This small gear drives the output gear of a strong servo: 41 hardened steel teeth of module 0.6 at 20°, shift -0.4, 16.2 mm away. It spins freely on a greased, hardened pin of 2.97 mm and must be joined for good to a steel wheel 3 mm thick, whose hole is free to choose. Taking the wheel's lower face as zero, the output gear spans -6.4 to -0.4 mm, and neighbours on the pin leave room from -6.4 to +3.4. At stall it passes 1.2 N m, in either direction; the yearly number is 30,000.

Thirteen teeth follow from the distance, with a shift of +0.4 against undercut. At 3.9 mm pitch radius, 1.2 N m makes 308 N. Over 5.9 mm of shared face that is about 250 MPa at the root, and these few teeth meet three times as often as the output gear's. I choose 16MnCr5, hobbed, case-hardened and ground: a hard skin on a tough core.

A plain press fit would have to carry 1.2 N m by friction. Instead the same teeth run on through the wheel, turned down to stubs of 8.23 mm over 3.2 mm. They enter a matching toothed hole and lock by shape, with 0.03 mm of press at their tips. The full-height teeth below the wheel form the shoulder that it sits against.

The 3 mm bore runs the whole 9.5 mm, so the gear stays square on its pin.

CAD program (build123d, mm):

```python
"""Third pinion, drawn upside down: z = 0 is the free end of the stubs, and the wheel's lower face lies at z = 3.2."""

from collections import namedtuple
from math import acos, cos, radians, sin, tan
from build123d import *

LEAD_IN = 0.3
EDGE_BREAK = 0.15
PRESS = 0.03  # interference of the press fits in metal
Gear = namedtuple("Gear", "module teeth shift face backlash pressure_angle", defaults=(0.04, 20))  # backlash: each gear's share
THIRD_PINION = Gear(0.6, 13, 0.4, 6.3)
BORE_D = 3
Stub = namedtuple("Stub", "d length pilot")
THIRD_STUB = Stub(8.2, 3.2, 7.2)


def level(z):
    return Plane.XY.offset(z)


def discs(z, d, *places):
    with BuildSketch(level(z)) as plan:
        with Locations(*places or [(0, 0)]):
            Circle(d / 2)
    return plan.sketch


def section(*points):
    """Half the section of a round piece, from (diameter, z) corners."""
    with BuildSketch(Plane.XZ) as half:
        Polygon(*[(d / 2, z) for d, z in points], align=None)
    return half.sketch


def tip_d(gear):
    return gear.module * (gear.teeth + 2 + 2 * gear.shift)


def root_d(gear):
    return tip_d(gear) - 4.5 * gear.module


def flank(gear, d, tooth, side):
    """The point at diameter d on one involute flank; tooth 0 points along +x."""
    alpha, pitch_d = radians(gear.pressure_angle), gear.module * gear.teeth
    thickness = gear.module * (radians(90) + 2 * gear.shift * tan(alpha)) - gear.backlash
    roll = acos(min(pitch_d * cos(alpha) / d, 1))
    angle = radians(360 * tooth / gear.teeth) + side * (thickness / pitch_d + tan(alpha) - alpha - tan(roll) + roll)
    return d / 2 * cos(angle), d / 2 * sin(angle)


def teeth(gear, z=0):
    root, tip = root_d(gear), tip_d(gear)
    with BuildLine() as tooth:
        for side in (-1, 1):
            ThreePointArc(*[flank(gear, d, 0, side) for d in (root, (root + tip) / 2, tip)])
        RadiusArc(flank(gear, tip, 0, -1), flank(gear, tip, 0, 1), -tip / 2)
        RadiusArc(flank(gear, root, 0, 1), flank(gear, root, 1, -1), -root / 2)
    with BuildSketch(level(z)) as plan:
        make_face([edge.rotate(Axis.Z, 360 * k / gear.teeth) for k in range(gear.teeth) for edge in tooth.edges()])
    return plan.sketch


def mouth(d, z, way, size=LEAD_IN):
    """The section of a lead-in at a bore's mouth; way is +1 where the bore runs up from z."""
    return section((0, z), (d + 2 * size, z), (d, z + way * size), (0, z + way * size))


gear = THIRD_PINION
stub = THIRD_STUB

length, d = stub.length + gear.face, stub.d + PRESS
with BuildPart() as pinion:
    extrude(teeth(gear), length)
    revolve(section((d - 2 * EDGE_BREAK, 0), (2 * d, 0), (2 * d, stub.length), (d, stub.length), (d, EDGE_BREAK)), Axis.Z, mode=Mode.SUBTRACT)
    extrude(discs(0, BORE_D), length, mode=Mode.SUBTRACT)
    for z, way in ((0, 1), (length, -1)):
        revolve(mouth(BORE_D, z, way, EDGE_BREAK), Axis.Z, mode=Mode.SUBTRACT)

result = pinion.part
```
